Two stamped leaves of a suitcase hinge turn on this part through 185 degrees. Their knuckles have 3.2 mm bores, are 6.2 mm across outside, and make up a stack 50 mm long: 13.5, 22 and 13.5 mm, with 0.5 mm gaps. The hinge carries 125 N across the axis, must never come apart in use, and is put together on the bench before it goes on the case. Nothing may stand out beyond the knuckles' round outside, or more than 2 mm at either end, where hands and clothing pass. It sees rain. Yearly need: 100,000.

Since the hinge never has to come apart, the pin is a long rivet: headed at one end and staked at the other once the leaves are on it.

It is cold-headed from C10C, a soft steel that stakes without cracking, and nickel-plated. The 3 mm shank leaves 0.1 mm all round in the bores. The knuckles stand only 0.5 mm apart, so the pin works mainly in shear: 125 N over two sections of 7.1 mm² is 9 MPa.

Between the heads it measures 50.2 mm. The 0.2 mm over the stack keeps staking from clamping the leaves.

Both heads are 5 mm across and 1.2 mm high. They cover the bore's edge by 0.9 mm and stay inside the knuckles' 6.2 mm. A 0.4 mm chamfer takes off their outer edges.

The part in CadQuery (millimetres):

```python
"""Hinge pin. Headed at one end; the other is staked to the same shape."""

import cadquery as cq

PIVOT_PLAY = 0.2
HINGE_W = 50
PIN = 3
PIN_HEAD = 5
PIN_HEAD_H = 1.2


def pair(pitch):
    return -pitch / 2, pitch / 2


length = HINGE_W + PIVOT_PLAY
heads = (
    cq.Workplane("XY")
    .pushPoints([(0, 0, z) for z in pair(length + PIN_HEAD_H)])
    .cylinder(PIN_HEAD_H, PIN_HEAD / 2)
)
pin = (
    cq.Workplane("XY")
    .cylinder(length, PIN / 2)
    .union(heads)
    .faces("<Z or >Z")
    .edges()
    .chamfer(0.4)
)

result = pin
```
